- Base of a vibrating chip feeder, resting on a machine table. In mm: x rearward from the feeder's front, y across from centre, z up from the table.
- Table key: 6 wide, under 3 high, along y 10, entering from the front.
- Front wall: foot at z 20, rear face at x 24 below that; M5 threads at x 31, y ±10.
- Counter mass: on z 20; M5 threads at x 84.2 and 154.2, y 0.
- Rear panel: foot at z 5, front at x 244, lip at x 257; M4 threads at x 251, y ±6.
- Circuit board: M3 screws at x 180 and 238, y ±14.
- Covers: 38 apart, M3 at x 145, z 6; their lower edge is at z 6 ahead of x 58.
- Latch hook: 4 thick, on a 5 × 16 dowel at x 214, y −9, z 7. Inside the bar it sweeps x 139.8 to 239.2 and stops against z 14. Its 9 mm spring stands at x 230, z 5 to 18.
- Load: 220 N lifting the front mass screw.
- Earth: static drains through the bolted joints to the rear panel, so joint faces and screw seats stay bare metal.
- Dry; 300 a year.

The frame's main pieces bolt to this bar, and the table guides it, so I mill it from one piece of 6061-T6 flat bar and anodise it, with the joint faces and screw seats masked to let static drain. No tooling is needed.

- **Section:** 38 wide, to fill the space between the covers, and 20 high. The hook's slot is 14 deep, which leaves a 6 mm roof that also stops the hook.
- **Key groove:** 6.1 wide and 3 deep. Its mouth opens to 10 over the first 12 mm, so the operator can start up to 2 mm off centre.
- **Hook:** a 4.5 mm slot gives 0.25 mm each side. The dowel has 5.75 mm of metal on either side of the slot. Its bore continues at 4.8 mm to the far face, so a punch can drive it out.
- **Spring pocket:** 10 across and 18 deep, with 2 mm left above.
- **M5 screws:** the heads sink into 10 mm counterbores, clear of the table, with 8 mm of metal under them for the 220 N.
- **Ends:** a 14 mm tongue goes under the front wall and a 5 mm one under the panel. Both have 0.5 mm of end play, so length errors don't force the joints.

The model, in build123d:

```python
"""Bottom bar."""

from math import radians, tan
from build123d import *

LENGTH = 260
INSIDE = 38
CHIN_H = 6
CHIN_END = 58
BAR_SPOT = (145, 6)
BAR_T = 20
BAR_X = 24
WALL_SCREW_X = 31
WALL_SCREW_Y = 10
TONGUE_T, LAP_PLAY, BOLT_GRIP = 5, 0.5, 8
PIN_DRILL = 4.8
PIN_SEAT = 4.98
GUIDE_Y, GUIDE_W, GUIDE_DEPTH, GUIDE_END, GUIDE_MOUTH, GUIDE_FLARE = 10, 6.1, 3, 240, 10, 12
SHORT_M3 = (3, 7)
CLEAR = {3: 3.4, 4: 4.5, 5: 5.5}
PITCH = {3: 0.5, 4: 0.7, 5: 0.8, 12: 1}
SINK = {3: 6.8, 4: 9}
COUNTERBORE = {3: 6.5, 4: 8, 5: 10}
PANEL_T = 16
SKIN = 3
PANEL_SCREW, PANEL_SCREW_X = 9, 6
HOOK_DROP = 29
PIVOT_X = 214
PIVOT_Y = -9
PIVOT_H = 7
PIVOT_DEPTH = 18
SLOT_W = 4.5
SLOT_DEPTH = 14
SLOT_ENDS = (-78, 28)
SPRING_X = 16
SPRING_BORE, SPRING_DEPTH = 10, 18
LEAN = 20
RISE = 48
SPAN = 100
DRIVE_X = 102
MASS_H = 42
MASS_PITCH = 70
CLAMP_PITCH = 11
BOARD_X = 209
BOARD_PITCH = (58, 28)
SLOPE = tan(radians(LEAN))
BELOW = (Align.CENTER, Align.CENTER, Align.MAX)
SIDES, FLIP = (-1, 1), Rot(180, 0, 0)
FACING = {-1: Rot(90, 0, 0), 1: Rot(-90, 0, 0)}  # out of the near and the far side
CASE = Pos(0, 0, HOOK_DROP)
MASS = CASE * Pos(DRIVE_X - RISE * SLOPE, 0, BAR_T + MASS_H)


def pairs(places, pitch=CLAMP_PITCH):
    return [p * Pos(0, s * pitch / 2) for p in places for s in SIDES]


WALL_FOOT_HOLES = pairs([Pos(WALL_SCREW_X, 0, BAR_T) * FLIP], 2 * WALL_SCREW_Y)
BAR_SIDE_HOLES = [Pos(BAR_SPOT[0], s * INSIDE / 2, BAR_SPOT[1]) * FACING[s] for s in SIDES]
PIVOT_HOLE = Pos(PIVOT_X, -INSIDE / 2, PIVOT_H) * FACING[-1]
TONGUE_HOLES = pairs([Pos(LENGTH - PANEL_SCREW, 0, 0) * FLIP], 2 * PANEL_SCREW_X)
BOARD_HOLES = list(GridLocations(*BOARD_PITCH, 2, 2))
BAR_BOARD_HOLES = [Pos(BOARD_X, 0, BAR_T) * p for p in BOARD_HOLES]
MASS_FOOT_HOLES = [Pos((SPAN + s * MASS_PITCH) / 2 - MASS_H * SLOPE, 0, -MASS_H) * FLIP for s in SIDES]
BAR_BOLT_SEATS = [p * Pos(0, 0, BOLT_GRIP) for p in WALL_FOOT_HOLES + [CASE.inverse() * MASS * p for p in MASS_FOOT_HOLES]]


def bore(places, d, depth):
    with Locations(*places):
        Cylinder(d / 2, depth, align=BELOW, mode=Mode.SUBTRACT)


def tap(places, d, depth):
    """Blind threads, drilled three pitches deeper; only the cover hole at y -19 breaks into the hook's slot."""
    bore(places, d, depth)
    bore(places, d - PITCH[d], depth + 3 * PITCH[d])


def channel(*stations, mode=Mode.ADD):
    """An outline about the x axis, from its width at each x."""
    Polygon(*[(x, s * w / 2) for s in SIDES for x, w in stations[::-s]], align=None, mode=mode)


front, shoulder, rear = BAR_X + LAP_PLAY, LENGTH - PANEL_T - LAP_PLAY, LENGTH - SKIN - LAP_PLAY
with BuildPart() as bar:
    with BuildSketch(Plane.XZ):
        Polygon((CHIN_END, 0), (rear, 0), (rear, TONGUE_T), (shoulder, TONGUE_T), (shoulder, BAR_T),
                (front, BAR_T), (front, CHIN_H), (CHIN_END, CHIN_H), align=None)
    extrude(amount=INSIDE / 2, both=True)
    with BuildSketch(), Locations((PIVOT_X + sum(SLOT_ENDS) / 2, PIVOT_Y)):
        SlotOverall(SLOT_ENDS[1] - SLOT_ENDS[0], SLOT_W)
    extrude(amount=SLOT_DEPTH, mode=Mode.SUBTRACT)
    with BuildSketch(), Locations((0, GUIDE_Y)):
        channel((CHIN_END, GUIDE_MOUTH), (CHIN_END + GUIDE_FLARE, GUIDE_W), (GUIDE_END, GUIDE_W))
        with Locations((GUIDE_END, 0)):
            Circle(GUIDE_W / 2)
    extrude(amount=GUIDE_DEPTH, mode=Mode.SUBTRACT)
    bore([Pos(PIVOT_X + SPRING_X, PIVOT_Y) * FLIP], SPRING_BORE, SPRING_DEPTH)
    bore([PIVOT_HOLE], PIN_SEAT, PIVOT_DEPTH)
    bore([PIVOT_HOLE], PIN_DRILL, INSIDE)  # open to the far side, for a punch
    bore(BAR_BOLT_SEATS, CLEAR[5], BOLT_GRIP)
    bore([p * FLIP for p in BAR_BOLT_SEATS], COUNTERBORE[5], BAR_T)
    with Locations(*TONGUE_HOLES):
        CounterSinkHole(CLEAR[4] / 2, SINK[4] / 2, counter_sink_angle=90)
    tap(BAR_SIDE_HOLES + BAR_BOARD_HOLES, *SHORT_M3)

result = bar.part
```
